- Links one pin of a slide switch to a contact at the end of a small electrical brick.
- Datum: axis of the metal post at that end; lengths run towards the switch, heights from the brick's base.
- Post: its shoulder presses on the strip at 8.1 mm. Its tail is 1.4 mm and is riveted over.
- Switch: underside at 8.1 mm. Pins of 0.6 × 0.4 mm at 6.5, 9.0 and 11.5 mm. Connect the middle one; the first must stay isolated.
- Another live strip begins at 10.6 mm.
- Directly below the post, a metal stud, 4.9 mm across and 1.8 mm high, enters from below each time the brick is pressed on. It must be touched reliably.
- Channel: 3.2 mm wide at the mouth, 3.1 mm at the strip; wall 2.8 mm beyond the stud's axis, sloping out below 0.9 mm to 3.2 mm at the base.
- Current: 0.15 A, 0.4 A at most. Quantity: 20,000 a year.

A contact that is plugged and unplugged by children needs a spring, so the strip is phosphor bronze, 0.25 mm thick, gilt, and stamped and formed in one die. It is 2.8 mm wide, about 0.15 mm clear of the channel on each side.

Past the post the strip bends down into a finger that lies against the side of the stud. With its thickness it reaches 2.7 mm from the stud's axis, so the wall behind stops it 0.1 mm further on and it cannot be bent flat. The last 0.7 mm flares outward by 25° to lead the stud in; on the stud its tip reaches 3.0 mm, where the wall slopes out to make room.

The die bends the finger 3° further in than it sits on the stud, to 93° instead of 90°. Bent square, its inner face would stand at 2.45 mm, just the stud's radius: it would only graze the stud, with no force, and the contact would not be reliable. At 93° the stud pushes it back 0.32 mm, against about 0.75 N. Until then the tip's inner edge stands 2.4 mm from the axis, where it meets the chamfer on the stud's rim, which begins at 2.15 mm.

The flat part has three holes: 1.5 mm for the rivet, 1.5 mm round the first switch pin, which leaves it nearly 0.4 mm of air, and 0.8 mm for the middle pin, which is soldered. The strip ends at 9.9 mm, 0.7 mm from its live neighbour.

The part in build123d (millimetres):

```python
"""Rear switch strip.

x = 0 is the middle of the brick: the post's axis is at x = -24, and the switch lies towards +x from it.
z = 0 is the underside of the strip's flat part, 7.85 mm above the brick's base."""

import math
from build123d import *

PITCH = 8
PLATE = 3.2  # height of one level; a brick is three
STUD_D = 4.9
ROOF = 1.2
LEAD_IN = 0.3
STRIP_T, STRIP_W, STRIP_BEND_R = 0.25, 2.8, 0.6
FINGER_KNEE, FINGER_TIP, FINGER_FLARE = 0.9, 0.7, 25  # a strip's spring finger wipes the side of the stud below
FINGER_FREE = 3  # degrees that it is bent further than it sits: 0.32 mm and about 0.75 N at the stud
WIRE_SEAT = 3 * PLATE - ROOF  # height of a strip's upper face in a brick of three levels; this strip's is SWITCH_SEAT
RIVET_HOLE = 1.5
SWITCH_STUDS, SWITCH_LEVELS, SWITCH_X = 7, 4, -15  # the brick's length in studs, its height in levels, and x of the switch's middle pin
SWITCH_H = 3.5
SWITCH_PIN_PITCH, SWITCH_PIN_HOLE, SWITCH_PIN_CLEAR = 2.5, 0.8, 1.5
SWITCH_SEAT = SWITCH_LEVELS * PLATE - ROOF - SWITCH_H


def strip_layout(kind):
    """A contact strip: x of its two ends, x of its rivets, its other holes as (x, diameter), and its height in the block.

    kind: a wire block's length in studs, or the "rear" or "front" half of the switch block. An end with a rivet has a finger."""
    end = ((SWITCH_STUDS if isinstance(kind, str) else kind) - 1) * PITCH / 2
    pins = [SWITCH_X + k * SWITCH_PIN_PITCH for k in (-1, 0, 1)]
    if kind == "rear":
        return -end, pins[1] + 0.9, [-end], [(pins[0], SWITCH_PIN_CLEAR), (pins[1], SWITCH_PIN_HOLE)], SWITCH_SEAT
    if kind == "front":
        return pins[2] - 0.9, end, [end], [(pins[2], SWITCH_PIN_HOLE)], SWITCH_SEAT
    return -end, end, [-end, end], [], WIRE_SEAT


FINGER_ROOT = STUD_D / 2 - STRIP_BEND_R  # from the rivet to where the bend begins


def finger(seat):
    """Bent down beside the stud, as it is made, further in than it sits on one, and flared at its tip as a lead-in."""
    bend, knee, flare = STRIP_BEND_R + STRIP_T / 2, FINGER_KNEE - seat + STRIP_T, math.radians(FINGER_FLARE - FINGER_FREE)
    corner = FINGER_ROOT + bend * math.tan(math.radians(45 + FINGER_FREE / 2))  # where the bend's two sides would meet
    x = corner - (STRIP_T / 2 - knee) * math.tan(math.radians(FINGER_FREE))
    with BuildPart() as part:
        with BuildSketch(Plane.XZ):
            with BuildLine():
                FilletPolyline((FINGER_ROOT - LEAD_IN, STRIP_T / 2), (corner, STRIP_T / 2), (x, knee),
                               (x + FINGER_TIP * math.sin(flare), knee - FINGER_TIP * math.cos(flare)), radius=bend)
            trace(line_width=STRIP_T)
        extrude(amount=STRIP_W / 2, both=True)
    return part.part


def strip_ends(kind, reach):
    """x of a strip's two ends, if each finger reaches so far past its rivet."""
    start, end, rivets, *_ = strip_layout(kind)
    return start - reach * (start in rivets), end + reach * (end in rivets)


kind = "rear"

_, end, rivets, holes, seat = strip_layout(kind)
left, right = strip_ends(kind, FINGER_ROOT)
with BuildPart() as part:
    with BuildSketch():
        with Locations(((left + right) / 2, 0)):
            Rectangle(right - left, STRIP_W)
        for x, d in [*holes, *[(x, RIVET_HOLE) for x in rivets]]:
            with Locations((x, 0)):
                Circle(d / 2, mode=Mode.SUBTRACT)
    extrude(amount=STRIP_T)
    with Locations(*[Location((x, 0, 0), (0, 0, 0 if x == end else 180)) for x in rivets]):
        add(finger(seat))

result = part.part
```
